Children open this cover of a robot's battery box at every charge, so its screws must not get lost; 5,000 are made a year. With z measured back from the box's mounting face and x, y from its centre, the tray's rim is at z 14 mm and 51 mm wide, and its end walls, 96.4 mm apart inside, rise to z 29 mm while narrowing to 35 mm. Two cells of 18.4 mm diameter and 45 g lie along x at y ±10, z 16.5 mm and must stay put when the robot is upside down, and brass M3 inserts, 4 mm deep, sit flush in the tops of posts 8 mm in diameter at x ±42.5, y 0, z 7 mm.

The cover is a trough of ABS with a roof 1.8 mm thick and sides of 1.6 mm, moulded in one piece and parted at its rim. It is 95.9 mm long at the rim, 0.25 mm clear of each end wall. Its sides slope in by 8 mm to follow the end walls, and still clear the cells by over 1.5 mm. Four short ribs under the roof, hollowed to the cells, hold them down.

Two posts reach down to those of the tray at z = 7 and carry the screws' clamping, so the roof does not bend. In each post an M3 × 10 screw bears on a 1.8 mm seat, with 3.7 mm of thread in the insert. Below the seat is a room 6 mm wide and 4.5 mm high for a retaining washer 0.5 mm thick. The screw can therefore rise 4 mm, enough to leave the insert, but cannot fall out. A small flat on the lower edge takes the gate, where its trace does not touch the tray.

The model, in build123d:

```python
"""Battery lid."""

import math
from build123d import *

M3_HOLE = 3.4
CORNER_R, RIB_ROOT_R = 0.5, 0.25  # inside radii between walls and at the roots of ribs, as parts of the wall
BOX_W = 100
BOX_H = 51
BOX_T = 29
BOX_WALL = 1.8
BOX_SEAM = 14
BOX_CHAMFER = 8
BOX_DRAFT = 0.75
CELL_D = 18.4
CELL_Y = 10
CELL_Z = 16.5
CRADLE_X, CRADLE_T, CRADLE_PLAY, LID_SCREW_X, LID_PLAY, LID_POST_Z = 17, 1.2, 0.25, 42.5, 0.25, 7
LID_POST_D = 8.8
LID_WELL_D = 6
LID_SCREW_LIFT = 4.5
GATE_LAND_W, GATE_LAND_H = 7, 1.5  # a flat on the lid's lower edge, where its gate is cut off clear of the tray
LID_SEAT_Z = LID_POST_Z + LID_SCREW_LIFT + BOX_WALL
UP = (Align.CENTER, Align.CENTER, Align.MIN)


def level(z):
    return Plane.XY.offset(z)


def box_section(inset=0):
    """The box seen from its end: y up and z back, with draft both ways from the lid's seam."""
    half, slope = BOX_H / 2 - inset, math.tan(math.radians(BOX_DRAFT))
    upper = [(half - (BOX_SEAM - inset) * slope, inset), (half, BOX_SEAM), (half - BOX_CHAMFER + inset / 2, BOX_T - inset)]
    with BuildSketch(Plane.YZ, mode=Mode.PRIVATE) as section:
        Polygon(*upper, *[(-y, z) for y, z in reversed(upper)], align=None)
    return section.sketch


def box_plan(half_length, opening):
    """A block that limits a length: it narrows both ways from the seam, or opens toward the back."""
    slope = math.tan(math.radians(BOX_DRAFT))
    right = [(half_length - BOX_SEAM * slope, -1), (half_length, BOX_SEAM), (half_length + (BOX_T - BOX_SEAM) * slope * (1 if opening else -1), BOX_T + 1)]
    with BuildPart(mode=Mode.PRIVATE) as block:
        with BuildSketch(Plane.XZ):
            Polygon(*right, *[(-x, z) for x, z in reversed(right)], align=None)
        extrude(amount=BOX_H, both=True)
    return block.part


def cell_cradles(z0, z1):
    """Four ribs, hollowed to the cells."""
    with BuildPart(mode=Mode.PRIVATE) as ribs:
        with BuildSketch(level(z0)), GridLocations(2 * CRADLE_X, 2 * CELL_Y, 2, 2):
            Rectangle(CRADLE_T + 0.3, 11)
        extrude(amount=z1 - z0, taper=0.6)
        with Locations(Plane.YZ), Locations((-CELL_Y, CELL_Z), (CELL_Y, CELL_Z)):
            Cylinder(CELL_D / 2 + CRADLE_PLAY, BOX_W, mode=Mode.SUBTRACT)
    return ribs.part


def cradle_roots(shell, z):
    return shell.edges().filter_by_position(Axis.Z, z - 0.01, z + 0.01).filter_by(lambda e: abs(abs(e.center().X) - CRADLE_X) < CRADLE_T)


LID_SCREWS = [(-LID_SCREW_X, 0), (LID_SCREW_X, 0)]


def lid_room():
    with BuildPart(mode=Mode.PRIVATE) as room:
        extrude(box_section(BOX_WALL), BOX_W, both=True)
        fillet(room.edges().filter_by(Axis.X).group_by(Axis.Z)[-1], CORNER_R * BOX_WALL)
    return room.part


with BuildPart() as lid:
    extrude(box_section(), BOX_W / 2, both=True)
    add(lid_room(), mode=Mode.SUBTRACT)
    add(box_plan(BOX_W / 2 - BOX_WALL - LID_PLAY, False), mode=Mode.INTERSECT)
    split(bisect_by=level(BOX_SEAM), keep=Keep.TOP)
    with Locations((0, -BOX_H / 2, BOX_SEAM)):
        Box(GATE_LAND_W, BOX_WALL / 2, GATE_LAND_H, align=(Align.CENTER, Align.MIN, Align.MIN))
    add(cell_cradles(BOX_T - BOX_WALL, CELL_Z + 6))
    fillet(cradle_roots(lid, BOX_T - BOX_WALL), RIB_ROOT_R * BOX_WALL)
    with Locations(level(LID_POST_Z)), Locations(*LID_SCREWS):
        Cone(LID_POST_D / 2, LID_POST_D / 2 + 0.3, BOX_T - LID_POST_Z, align=UP)
        Cylinder(M3_HOLE / 2, BOX_T, align=UP, mode=Mode.SUBTRACT)
        Cone(LID_WELL_D / 2 + 0.06, LID_WELL_D / 2, LID_SCREW_LIFT, align=UP, mode=Mode.SUBTRACT)
    with Locations(level(LID_SEAT_Z)), Locations(*LID_SCREWS):
        Cone(LID_WELL_D / 2, LID_WELL_D / 2 + 0.2, BOX_T - LID_SEAT_Z, align=UP, mode=Mode.SUBTRACT)

result = lid.part
```
